Water that collects in a compressed-air filter's bowl is let out by hand under pressure, up to 1.0 MPa in service, and this part is the moving half of that drain valve. Measured down from the top of the fixed drain body, inside the bowl, an 8.5 mm mouth narrows at 45° to a 5.7 mm throat, and an M5 × 0.8 thread runs from 6.5 to 12.7 mm; a 4 × 1.5 mm O-ring seals on the cone, and a knob with a 3.9 mm bore, 5 mm long, is pressed on from below, its bore starting at 14.3 mm when shut. Two turns open the valve fully and the water leaves downward through the knob, at 5 to 60 °C, in 100,000 units a year.

I turn the stem from brass bar, which does not rust in the water it drains and cuts cleanly around small holes and grooves.

The head is on the pressure side, so pressure helps to keep the valve shut: on a seal line about 6.4 mm across it pushes with π/4 × 6.4² × 1.0 = 32 N. The head is 9.5 mm wide and lands on the rim of the 8.5 mm mouth, which limits how far the O-ring is squeezed. The ring sits in a groove 1.5 mm wide with a 4.1 mm root.

Two turns lift the seal 2 × 0.8 = 1.6 mm. Water then runs down the throat, through a 2 mm cross hole and out by a 2.2 mm bore. The thread is 9 mm long, so the body's 6.2 mm of thread stays fully engaged from shut to open.

The 3.94 mm tail is a press fit in the knob, and the shoulder above it sets the knob's height. The tail is knurled, 3.94 mm over the crests, so that the knob can't slip on it; the program draws the knurl smooth.

The part in FreeCAD (millimetres):

```python
"""Drain stem. Screwed up, it lifts its O-ring off the seat, and the water leaves downward through its bore."""

import FreeCAD as App
import Part
from FreeCAD import Vector

GUARD_T = 1.2
GUARD_Z = -101
BOWL_T = 3
FLOOR_Z = GUARD_Z + GUARD_T + BOWL_T
COCK_Z = -106.5
DRAIN_L = FLOOR_Z - COCK_Z
DRAIN_FLANGE = 3
DRAIN_M = 5
DRAIN_P = 0.8
DRAIN_TURNS = 2
DRAIN_BORE = 2.2
DRAIN_LIFT = DRAIN_TURNS * DRAIN_P
STEM_ROOT, STEM_GLAND, STEM_PORT, STEM_PORT_Z, STEM_FIT, STEM_FIT_L = 4.1, 1.5, 2, -3.4, 3.9, 5


def turned(*profile):
    """Revolves corners (radius, height) about the Z axis."""
    points = [Vector(r, 0, z) for r, z in profile]
    face = Part.Face(Part.makePolygon(points + points[:1]))
    return face.revolve(Vector(0, 0, 0), Vector(0, 0, 1), 360)


UP = Vector(0, 0, 1)
STEM_STEP = -DRAIN_FLANGE - DRAIN_L - DRAIN_LIFT
STEM_END = STEM_STEP - STEM_FIT_L
STEM_PROFILE = [(STEM_FIT / 2 - 0.25, STEM_END), (STEM_FIT / 2 + 0.02, STEM_END + 0.5), (STEM_FIT / 2 + 0.02, STEM_STEP), (DRAIN_M / 2, STEM_STEP),
                (DRAIN_M / 2, -STEM_GLAND), (STEM_ROOT / 2, -STEM_GLAND), (STEM_ROOT / 2, 0), (4.75, 0), (4.75, 1.5)]

stem = turned((0, STEM_END), *STEM_PROFILE, (0, STEM_PROFILE[-1][1]))
bore = Part.makeCylinder(DRAIN_BORE / 2, STEM_PORT_Z + 1.1 - STEM_END, Vector(0, 0, STEM_END), UP)
port = Part.makeCylinder(STEM_PORT / 2, 2 * DRAIN_M, Vector(0, -DRAIN_M, STEM_PORT_Z), Vector(0, 1, 0))

result = stem.cut(bore).cut(port)
Part.show(result)
```
